Operators reach a warehouse cart's controls at its ends. This panel holds them, and stays on the frame when the hood is lifted off. Positions: y from the middle, z above the rail.

- It lies against a frame stay 170 mm wide, top at z 90, with M10 threads at y 0 and ±55, z 62 for a tow eye and two buffers.
- The hood's inner face is 6 mm outside the stay. Its opening spans y ±130, from the hood's lower edge at z 27 up to z 178.
- 22 mm fittings: y 0, 55 and ±105 at z 150; y -105 at z 110.
- An 18 mm sensor at y 0, z 110; a 30 mm swivel mount at y -55, z 150.
- Cable saddles, 26 by 20 mm, at z 174, keep leads off a carrier moving behind. They sit at y -135 and -235 at one end of the cart, and at y 135 and 235 at the other.
- Wheels rise to z 187 outside y ±282.
- Buffer knocks reach 7.8 kN.
- 400 a year.

Six millimetres lie between stay and hood. A 3 mm sheet uses half and leaves 3 mm for the hood to slide past. DC01, laser-cut and powder-coated, needs no bends.

The buffers and the tow eye clamp the panel to the stay through three 11 mm holes, so it needs no screws of its own. A knock passes straight through the sheet into the stay and does not bend it.

The main field is 280 mm wide, 10 mm more than the hood's opening on each side, so it overlaps the edge from behind. The 3 mm slot between them stays open. At the top, two arms 28 mm high widen the panel to 510 mm. They give the saddles something to stick to and end 27 mm short of the wheels.

Fitting holes are 22.3, 18.5 and 30.5 mm. All outline corners have a 5 mm radius.

The part in OpenSCAD (millimetres):

```openscad
// End panel.

$fn = 96;

SKIRT_Z = 27;
BUTTON_HOLE = 22.3;  // IEC 60947-5-1, 22 mm operators
END_PANEL = [280, 188];
END_ARMS = [510, 28];
END_PANEL_T = 3;
BUTTON_Z = 150;
BUTTON_Y = 105;
INNER_BUTTON_Y = 55;
STOP_AT = [0, BUTTON_Z];
RESET_AT = [INNER_BUTTON_Y, BUTTON_Z];
SWIVEL_AT = [-INNER_BUTTON_Y, BUTTON_Z];
EYE_AT = [0, 110];
SOCKET_AT = [-BUTTON_Y, EYE_AT[1]];  // the service socket is reached from either end of a lane, with a pallet on top
SWIVEL_D = 30;
BUFFER_Y = 55;
BUFFER_Z = 62;
CLEAR_M10 = 11;
CORNER_R = 5;
eps = 0.01;

// A symmetric outline from its right half.
function mirrored(points) = concat(
    points,
    [for (i = [len(points) - 1 : -1 : 0]) [-points[i][0], points[i][1]]]
);

STAY_SPOTS = [for (k = [-1, 0, 1]) [k * BUFFER_Y, BUFFER_Z]];  // the tow eye stands between the buffers
END_HOLES = concat(
    [for (at = [STOP_AT, RESET_AT, SOCKET_AT, [-BUTTON_Y, BUTTON_Z], [BUTTON_Y, BUTTON_Z]]) [at, BUTTON_HOLE]],
    [[EYE_AT, 18.5], [SWIVEL_AT, SWIVEL_D + 0.5]],
    [for (at = STAY_SPOTS) [at, CLEAR_M10]]
);

// Rounds the outer and the inner corners.
module rounded(r) {
    offset(r = r) offset(r = -2 * r) offset(delta = r) children();
}

// The buffers and the tow eye clamp it to the stay. It is drawn flat: x and y here are the brief's y and z, and z = 3 is its outer face.
module end_panel() {
    width = END_PANEL[0];
    top = END_PANEL[1];
    reach = END_ARMS[0];
    arm = END_ARMS[1];

    difference() {
        linear_extrude(height = END_PANEL_T)
            rounded(CORNER_R)
                polygon(mirrored([
                    [width / 2, SKIRT_Z],
                    [width / 2, top - arm],
                    [reach / 2, top - arm],
                    [reach / 2, top]
                ]));
        for (hole = END_HOLES)
            translate([hole[0][0], hole[0][1], -eps])
                cylinder(d = hole[1], h = END_PANEL_T + 2 * eps);
    }
}

end_panel();
```
